- One side of a tilting camera bracket on a racing quadcopter; a piece is needed left and right, 1,000 a year in all.
- Datum: axis of a vertical 4 mm knurled post, at the height of the camera's pivot, mm.
- Camera: 14 mm wide, 3.4 g. Its flat side is 5.25 mm inboard of the post axis, with an M2 insert at the pivot, 7.1 mm behind the post.
- A stop bar with M2 ends, 3.5 mm across and as long as the camera is wide, lies 14.85 mm behind the post and 4.6 mm below the pivot.
- The angle is set by hand from level to 40 degrees up, and must then hold in flight.
- Decks lie 10 mm above and 15 mm below the pivot.
- A 100 g landing puts 1.7 N on each side; crash shocks should be softened.

Holding an angle that is set by hand means friction, so a cheek lies flat on the camera's side and the pivot screw squeezes it. TPU suits this: it grips, and it softens a crash.

The cheek is 2 mm thick. An M2 x 4 screw then enters the insert by 2 mm. It is 14 mm high, for a large rubbing face, and flares from a sleeve 6.4 mm high whose 3.8 mm bore clamps the post by 0.2 mm.

Left and right would normally need two mouldings. I make the piece symmetrical about the pivot's height and give it two holes for the stop bar, 4.6 mm above and below. Turned over, it serves the other side and one hole stays empty, so one mould makes all 1,000.

The mould parts in that middle plane. The post bore lies in the opening direction, and a slide with three pins forms the cheek's holes.

TPU clings to steel, and straight walls would drag along up to 7 mm of it in each half of the mould. So the outer walls taper by 1 degree each way from the middle plane, which takes 0.12 mm off the cheek's outer face at its upper and lower edges. The slide comes from the camera's side and forms that face too, so it stays flat; the short bore can stay straight, since TPU gives.

The part in CadQuery (millimetres):

```python
"""Camera mount. About the left post's axis, at the height of the pivot; turned over, it is the right one."""

import math
import cadquery as cq

M2_CLEAR = 2.2
POST_D = 4
FRONT_POST = (12.25, -37.3)
CAMERA_W = 14
CAMERA_BACK = 6
PIVOT_Y = -30.2
GRIP = 0.2  # TPU bores are this much under what they hold
MOUNT_H, MOUNT_HALF, CHEEK_T, CHEEK_H, CHEEK_FLARE = 6.4, 3.2, 2, 14, 30
STOP_D, STOP_DROP, STOP_RIM = 3.5, 4.6, 2.4  # a standoff bridges the cheeks behind the camera, this far below the pivot
DRAFT = 1  # degrees, each way from the middle plane, where the mould parts


def outline(corners):
    """A wire through corners (x, y, radius)."""
    points = [cq.Vector(x, y) for x, y, _ in corners]
    face = cq.Face.makeFromWires(cq.Wire.makePolygon(points, close=True))
    for point, (_, _, radius) in zip(points, corners):
        if radius:
            corner = min(face.Vertices(), key=lambda vertex: (vertex.Center() - point).Length)
            face = face.fillet2D(radius, [corner])
    return face.outerWire()


STOP_Y = CAMERA_BACK + STOP_D / 2  # behind the pivot: the camera's back meets the standoff when it looks level
CHEEK_HOLES = [(PIVOT_Y - FRONT_POST[1] + y, z) for y, z in ((0, 0), (STOP_Y, -STOP_DROP), (STOP_Y, STOP_DROP))]

cheek, pivot = CAMERA_W / 2 - FRONT_POST[0], PIVOT_Y - FRONT_POST[1]
end, flared = pivot + STOP_Y + STOP_RIM, MOUNT_HALF + (CHEEK_H - MOUNT_H) / 2 / math.tan(math.radians(CHEEK_FLARE))
# the plan overshoots the camera's face, the cheek's end and its height; the flank trims all three
plan = [(0.8 - MOUNT_HALF, -MOUNT_HALF, 1.5), (MOUNT_HALF, -MOUNT_HALF, 1.8), (MOUNT_HALF, MOUNT_HALF, 2.2), (cheek + CHEEK_T, MOUNT_HALF + 0.8, 0.8),
        (cheek + CHEEK_T, end + 1, 0), (cheek - 1, end + 1, 0), (cheek - 1, MOUNT_HALF + 2.2, 0)]
flank = [(-MOUNT_H, MOUNT_H / 2, 0), (MOUNT_HALF, MOUNT_H / 2, 0), (flared, CHEEK_H / 2, 2), (end - CHEEK_H / 2 * math.tan(math.radians(DRAFT)), CHEEK_H / 2, STOP_RIM)]

middle = outline(plan)
top = middle.offset2D(-CHEEK_H * math.tan(math.radians(DRAFT)))[0].moved(cq.Location((0, 0, CHEEK_H)))
side = outline([*[(y, -z, radius) for y, z, radius in flank], (end, 0, 0), *reversed(flank)])

mount = (
    cq.Workplane(obj=cq.Solid.makeLoft([middle, top], True))
    .mirror("XY", union=True)
    .intersect(  # ends at the camera's face, and leaves it flat
        cq.Workplane("YZ").add(side.moved(cq.Plane.named("YZ").location)).toPending().extrude(-cheek, both=True)
    )
    .cut(cq.Workplane("XY").circle((POST_D - GRIP) / 2).extrude(CHEEK_H, both=True))
)
mount = mount.edges("%CIRCLE").filter(lambda edge: len(edge.Vertices()) == 1).chamfer(0.3)
mount = mount.cut(cq.Workplane("YZ").pushPoints(CHEEK_HOLES).circle(M2_CLEAR / 2).extrude(CAMERA_W, both=True))

result = mount
```
